A gondola's 30 kg battery is held down by a part across its top, drawn down by two rods. The datum is the middle of the battery's top.

- The battery is 306 mm long and its top is flat.
- M8 rods stand 160 mm to either side and end 25 mm above the battery. Each takes a lock nut 9.2 mm high.
- The insulation leaves 346 mm of length and 32 mm of height.
- The fuse and the terminals begin 42 mm in front of the line between the rods.
- The two terminals are 240 mm apart. The fuse sits on the plus one, in an insulating cover.
- Worst load: 2.9 kN upward, the battery at 10 g with the gondola tipped over.
- It comes off with a spanner when the battery is changed.
- The box is closed and dry.
- 8 a year are needed.

The rods stand only 7 mm outside the battery's ends. As the bar bends, the battery's stiff top bears on it at those ends, so each half of the load has a lever of 7 mm: 1,470 N x 7 mm = 10.3 N m. A 25 x 10 mm flat has a section modulus of 417 mm3 and bears 25 MPa, far below the yield of 6061-T6.

Bar and nut together take 19.2 of the rods' 25 mm, so the nuts lock on full thread. The bar's front edge lies 12.5 mm from the rods' line, well clear of fuse and terminals.

It is sawn to 344 mm, which leaves 1 mm at each end and 12 mm of metal beyond each hole's centre. The two 9 mm holes are drilled in a jig. It stays bare, since the box is dry.

Bare metal is a hazard when the battery is changed. The terminals are 240 mm apart, so with the fuse off the plus one the 344 mm bar can bridge them, and no fuse limits the current. A spanner on the nuts reaches them too. So both terminals are covered before a nut is turned, and stay covered until the bar is out or bolted down again: the plus by its fuse's cover, which clears the bar, and the minus by a rubber cap that slides over it along its lead. The cap comes with the bar. It is 2 mm thick over a post 22 mm high, so it takes 24 of the 32 mm of height. On a new battery, fuse and cap go on before the bar. A yellow label on the bar's top, 200 x 20 mm and between the nuts, says: "Cover both terminals before this bar goes in or out".

The part in OpenSCAD (millimetres):

```openscad
// Clamp bar. z runs along it from the middle of one end, and y is up: the middle of the battery's top is at (0, -5, 172).
// Bare metal. A label on its top says to cover both terminals before it goes in or out.

$fn = 96;

clear_8 = 9;
battery_bolts = 160;
clamp_bar = [25, 10, 344];
eps = 0.01;

w = clamp_bar[0];
t = clamp_bar[1];
long = clamp_bar[2];

difference() {
    translate([-w / 2, -t / 2, 0])
        cube([w, t, long]);

    for (way = [-1, 1])
        translate([0, 0, long / 2 + way * battery_bolts])
            rotate([90, 0, 0])
                cylinder(d = clear_8, h = t + 2 * eps, center = true);
}
```
